- Clamps the turning inner race of a crossed-roller bearing against a hub's flange, from below.
- Datum: the race's lower face, which is level with the hub's lower face.
- Race: 130 mm bore, 144.9 mm outside; the fixed race starts right beyond it and must not be touched.
- Hub: twelve M4 threads, 11 deep, on a 121 mm circle, the first at 15°.
- A cable hole in the hub, with its chamfered edge, reaches 55 mm from the axis and must stay open.
- The waist stop's urethane buffer stands still inside this ring, up to 2 mm below the datum. It too reaches 55 mm from the axis, and the ring must turn past it without touching.
- A cable bracket 3 mm thick is held under this ring by two of the same screws.
- Load: the bearing takes 55 N·m of tilting; the race may not lift off its flange.
- Dry indoor air. Make 300 a year.

The screws can only stand inside the race, while the force is wanted on the race itself, about 6 mm further out. The ring therefore works as a short lever all round and should be stiff. Steel S235 is three times as stiff as aluminium at the same 8 mm thickness.

Only a rim outside 130.4 mm diameter touches the race. The face within it is turned 0.2 mm lower, so it can't land on the hub before the race is tight. The outside is 137 mm, nearly 4 mm in radius short of the fixed race. The 112 mm bore leaves 1 mm beside the cable hole, and as much beside the stop's buffer.

It is parted from tube, and the second face with its relief is turned in soft jaws. The twelve 4.5 mm holes are drilled in a jig and the ring is blackened.

The part in FreeCAD (millimetres):

```python
"""Inner clamp ring. Its lower face lies at z = 0, and the datum, the race's lower face, at z = 8."""

import FreeCAD as App
import Part
from FreeCAD import Vector
from math import cos, radians, sin

LEAD = 0.4  # chamfer on the ring's edges
CLEAR = {2.5: 2.9, 3: 3.4, 4: 4.5, 5: 5.5, 6: 6.6}


def polar(radius, angle):
    return radius * cos(radians(angle)), radius * sin(radians(angle))


def ring_of(count, radius, start=0):
    return [polar(radius, start + 360 * k / count) for k in range(count)]


RING_BORE = 130
INNER_LAND = 137
INNER_CLAMP_BORE, INNER_CLAMP_T, INNER_CLAMP_SCREWS = 112, 8, ring_of(12, 60.5, 15)
CLAMP_RELIEF = 0.2


def drilled(body, points, z, d, depth):
    holes = [Part.makeCylinder(d / 2, depth, Vector(x, y, z - depth)) for x, y in points]
    return body.cut(holes)


def spun(profile):
    """A body of revolution about Z from its (radius, z) corners."""
    points = [Vector(r, 0, z) for r, z in profile]
    face = Part.Face(Part.makePolygon([*points, points[0]]))
    return face.revolve(Vector(0, 0, 0), Vector(0, 0, 1), 360)


def tube_profile(bore, d, length):
    a, b, lead = bore / 2, d / 2, LEAD
    return [(a + lead, 0), (b - lead, 0), (b, lead), (b, length - lead), (b - lead, length), (a + lead, length), (a, length - lead), (a, lead)]


INNER_CLAMP_FACE = [(RING_BORE / 2 + CLAMP_RELIEF, INNER_CLAMP_T), (RING_BORE / 2, INNER_CLAMP_T - CLAMP_RELIEF),
                    (INNER_CLAMP_BORE / 2 + LEAD, INNER_CLAMP_T - CLAMP_RELIEF), (INNER_CLAMP_BORE / 2, INNER_CLAMP_T - CLAMP_RELIEF - LEAD)]

plain = tube_profile(INNER_CLAMP_BORE, INNER_LAND, INNER_CLAMP_T)
ring = spun([*plain[:5], *INNER_CLAMP_FACE, plain[7]])
ring = drilled(ring, INNER_CLAMP_SCREWS, INNER_CLAMP_T, CLEAR[4], INNER_CLAMP_T)

result = ring
Part.show(result)
```
